- Keeps dust and splashes out between a motor's cast rear housing and its 2 mm sheet cover.
- Datum: the shaft's axis, x sideways, y up.
- Rim of the housing: corners at (54.5, 33.5), (48.8, 33.5), (36.6, 45.7) and (36.6, 53), mirrored both ways and rounded 1.5. The rim is 3 mm wide, and 2.4 on the sloping corners.
- Four collars, 5 mm across, stand on the rim at (±49.2, ±28.5), where it widens inward to 4 mm beyond their middles. They take the screws' load and hold the cover 1 mm off the rim.
- The cover is held only at those collars, so the seal mustn't bow it.
- Temperature up to about 100 °C; the cover comes off for service.
- 5,000 a year.

The cover is thin and neighbouring screws are up to 98 mm apart, so a solid rubber seal would push it up between them. I use soft closed-cell silicone sponge, which also stands the heat. It is 1.5 mm thick in a gap of 1 mm, squeezed by a third, and the collars fix that squeeze however hard the screws are turned.

The outside follows the rim. The band is 4 mm wide, a little more than the rim, so that it still covers the metal if it is laid slightly off. Round the four collars it widens inward and leaves at least 2.5 mm of sponge on every side of the 5 mm holes. The holes also locate it while the cover goes on.

The shape is flat and of one thickness, so a steel-rule die cuts it from sheet in one stroke.

CAD program (CadQuery, mm):

```python
"""Cover gasket."""

import math
import cadquery as cq

CAST_R = 1.5
HALF_WIDTH, HALF_HEIGHT = 54.5, 53
ARM_HALF = 36.6
REAR_LEDGE, REAR_FACET = 33.5, 58.2
COVER_SCREW_X, COVER_SCREW_Y = 49.2, 28.5
GASKET_T = 1.5
GASKET_WEB = 4
STOP_D = 5
COVER_SCREWS = [(sx * COVER_SCREW_X, sy * COVER_SCREW_Y) for sx, sy in ((1, 1), (-1, 1), (-1, -1), (1, -1))]


def four_ways(quarter):
    """A quarter's corners, mirrored about both axes."""
    half = quarter + [(-x, y) for x, y in reversed(quarter)]
    return half + [(-x, -y) for x, y in half]


# The motor's cross-section, with its notched corners
reach = REAR_FACET * math.sqrt(2)
body_corners = four_ways([
    (HALF_WIDTH, REAR_LEDGE),
    (reach - REAR_LEDGE, REAR_LEDGE),
    (ARM_HALF, reach - ARM_HALF),
    (ARM_HALF, HALF_HEIGHT),
])

# The window leaves a web all round, and a pad about each cover screw
pad_x, pad_y = COVER_SCREW_X - GASKET_WEB - 1, COVER_SCREW_Y - GASKET_WEB - 1
window_reach = (REAR_FACET - GASKET_WEB) * math.sqrt(2)
window_arm = ARM_HALF - GASKET_WEB
window_corners = four_ways([
    (HALF_WIDTH - GASKET_WEB, pad_y),
    (pad_x, pad_y),
    (pad_x, window_reach - pad_x),
    (window_arm, window_reach - window_arm),
    (window_arm, HALF_HEIGHT - GASKET_WEB),
])


def at_pad_corner(edge):
    """Whether an upright edge is at the inner corner of a screw pad."""
    c = edge.Center()
    return math.dist((abs(c.x), abs(c.y)), (pad_x, pad_y)) < 1e-3


window = (
    cq.Workplane("XY")
    .polyline(window_corners).close()
    .extrude(GASKET_T)
    .edges("|Z").filter(lambda e: not at_pad_corner(e)).fillet(CAST_R)
    .edges("|Z").filter(at_pad_corner).fillet(GASKET_WEB)
)

screw_holes = cq.Workplane("XY").pushPoints(COVER_SCREWS).circle(STOP_D / 2).extrude(GASKET_T)

gasket = (
    cq.Workplane("XY")
    .polyline(body_corners).close()
    .extrude(GASKET_T)
    .edges("|Z").fillet(CAST_R)
    .cut(window)
    .cut(screw_holes)
)

result = gasket
```
